- First gear of a pool cleaner's track drive. The input shaft pushes it through a stop, after nearly a turn of free travel on each reversal.
- Datum: y along the axis, toward the cleaner (mm).
- It turns on the shaft's stub: 12 diameter at y 29, 11.7 at y 14. The shaft's flange begins at y 29.
- The shaft's driving dog: 50° wide, out to radius 19, y 29 to 32. A finger on it, 34° wide, runs on to y 42.
- Free travel wanted: at least 290°.
- A brake spring on a 25 drum lies at y 32 to 41. Its two tangs reach radius 18.8, 50° apart; this gear must push either one from between them.
- Mates with two gears, one each side at 48.3 centres: module 1.5, 32 teeth, 20°, y 32 to 42. Ratio 1:1.
- Torque: 1 N m running, 3 N m jammed, perhaps all to one side.
- Flooded, sandy, chlorinated. 50,000 a year.

The teeth must lie in the same plane as the brake, so the gear becomes a cup over the spring, with its hub in front. Moulded acetal gives teeth, cup, hub and dog in one piece and runs in water without grease.

The 1:1 ratio sets 32 teeth. In a one-sided jam a tooth carries 3/0.024 = 125 N, about 23 MPa at its root. The cup's inside radius is 19.7 mm at the mouth: it clears the tangs and leaves 2.4 mm of rim under the teeth.

One dog, 12° wide, grows from the cup's floor and rim. Free travel is 360 − 50 − 12 = 298°. At a mean radius of 16.9 mm it takes 178 N; on the 3 x 4.2 mm contact with the shaft's dog that is 14 MPa. It runs the full depth of the cup, so it also reaches both tangs.

The hub bears on 14.8 mm of the stub with 0.2 mm of play and follows its taper.

CAD program (build123d, mm):

```python
"""Input gear."""

from functools import cache
from math import acos, cos, pi, radians, sin, tan
from build123d import *

DRAFT, BEARING_DRAFT, FREE_DRAFT = 0.5, 0.6, 1  # on ribs and journals; on both faces of a plain bearing; where nothing has to fit
LEAD_IN, ROOT_R = 0.5, 0.6
MODULE, TEETH, PRESSURE_ANGLE, TOOTH_CHAMFER = 1.5, 32, 20, 0.8
GEAR_FRONT, GEAR_BACK = 32, 42
GEAR_RIM_R = 19.7
GEAR_WEB = 2
INPUT_FRONT = 14
STUB_D = 12
INPUT_FLANGE = 29
DOG_INNER_R = 14.8
GEAR_DOG_ANGLE = 12
HUB_PLAY = 0.2


def slope(angle):
    return tan(radians(angle))


def depth(y):
    """The upright plane at y, seen from outside: a positive extrusion comes forward."""
    return Plane.XZ.offset(-y)


def turned(profile):
    """A body of revolution about Y from (radius, y) corners; a third figure rounds that corner."""
    with BuildPart() as body:
        with BuildSketch() as section:
            with BuildLine():
                Polyline(*[corner[:2] for corner in profile], close=True)
            make_face()
            for r, y, *rounding in profile:
                if rounding:
                    fillet(section.vertices().sort_by_distance((r, y))[0], rounding[0])
        revolve(axis=Axis.Y)
    return body.part


def drawn(length, draft=DRAFT):
    """How far a drafted wall leans over a length."""
    return abs(length) * slope(draft)


def cone(d, tip, root, draft=DRAFT):
    """A drafted pin about Y, d across at its tip."""
    return turned([(0, tip), (d / 2, tip), (d / 2 + drawn(root - tip, draft), root), (0, root)])


def socket(d, floor, mouth, draft=DRAFT):
    """A drafted hole about Y, d across at its floor, with a lead-in at its mouth."""
    r, way = d / 2 + drawn(mouth - floor, draft), 1 if mouth > floor else -1
    return turned([(0, floor), (d / 2, floor), (r, mouth - way * LEAD_IN), (r + LEAD_IN, mouth), (0, mouth)])


def sector(inner, outer, angle, y):
    """A sector of a ring about +X."""
    with BuildSketch(depth(y)) as outline:
        Circle(outer)
        Circle(inner, mode=Mode.SUBTRACT)
        Polygon((0, 0), (2 * outer, -2 * outer * slope(angle / 2)), (2 * outer, 2 * outer * slope(angle / 2)), align=None, mode=Mode.INTERSECT)
    return outline.sketch


def toothed_rim(front, ends=((GEAR_FRONT, -1), (GEAR_BACK, 1))):
    """Involute teeth with round roots, drafted toward the back and chamfered at the ends that slide into mesh, on a rim."""
    pitch_r = MODULE * TEETH / 2
    base_r, tip_r, root_r = pitch_r * cos(radians(PRESSURE_ANGLE)), pitch_r + MODULE, pitch_r - 1.25 * MODULE
    involute = lambda r: tan(acos(base_r / r)) - acos(base_r / r)
    half = lambda r: pi / (2 * TEETH) + involute(pitch_r) - involute(r)
    polar = lambda r, a: (r * cos(a), r * sin(a))
    flank = [pitch_r - 0.8 * MODULE, pitch_r, tip_r]
    with BuildPart() as rim:
        with BuildSketch(depth(front)):
            with BuildLine():
                for k in range(TEETH):
                    a, step = 2 * pi * k / TEETH, 2 * pi / TEETH
                    ThreePointArc(*[polar(r, a - half(r)) for r in flank])
                    Line(polar(tip_r, a - half(tip_r)), polar(tip_r, a + half(tip_r)))
                    ThreePointArc(*[polar(r, a + half(r)) for r in flank[::-1]])
                    ThreePointArc(polar(flank[0], a + half(flank[0])), polar(root_r, a + step / 2), polar(flank[0], a + step - half(flank[0])))
            make_face()
        extrude(amount=front - GEAR_BACK, taper=DRAFT)
        for end, way in ends:
            add(turned([(tip_r - TOOTH_CHAMFER - 1, end + way), (tip_r + 1, end + way), (tip_r + 1, end - way * (TOOTH_CHAMFER + 1))]), mode=Mode.SUBTRACT)
    return rim.part


@cache
def make_input_gear():
    """A cup over the brake. It turns on the input shaft's stub."""
    floor, skirt_r = INPUT_FLANGE - HUB_PLAY, GEAR_RIM_R + GEAR_WEB
    with BuildPart() as gear:
        add(toothed_rim(GEAR_FRONT))
        add(cone(2 * skirt_r, floor - GEAR_WEB, GEAR_FRONT, FREE_DRAFT))
        add(cone(STUB_D + 2 * GEAR_WEB, INPUT_FRONT, floor, FREE_DRAFT))
        add(turned([(0, floor), (GEAR_RIM_R - drawn(GEAR_BACK - floor, FREE_DRAFT), floor, ROOT_R / 2), (GEAR_RIM_R, GEAR_BACK), (0, GEAR_BACK)]), mode=Mode.SUBTRACT)
        # The dog that the input shaft pushes, from either side; driven from the track, it pulls the brake spring tight
        extrude(sector(DOG_INNER_R, GEAR_RIM_R + 1, GEAR_DOG_ANGLE, floor), amount=GEAR_BACK - floor, dir=(0, 1, 0), taper=DRAFT)
        add(socket(STUB_D + HUB_PLAY - 2 * drawn(floor - INPUT_FRONT, BEARING_DRAFT), INPUT_FRONT, floor, BEARING_DRAFT), mode=Mode.SUBTRACT)
    return gear.part


result = make_input_gear()
```
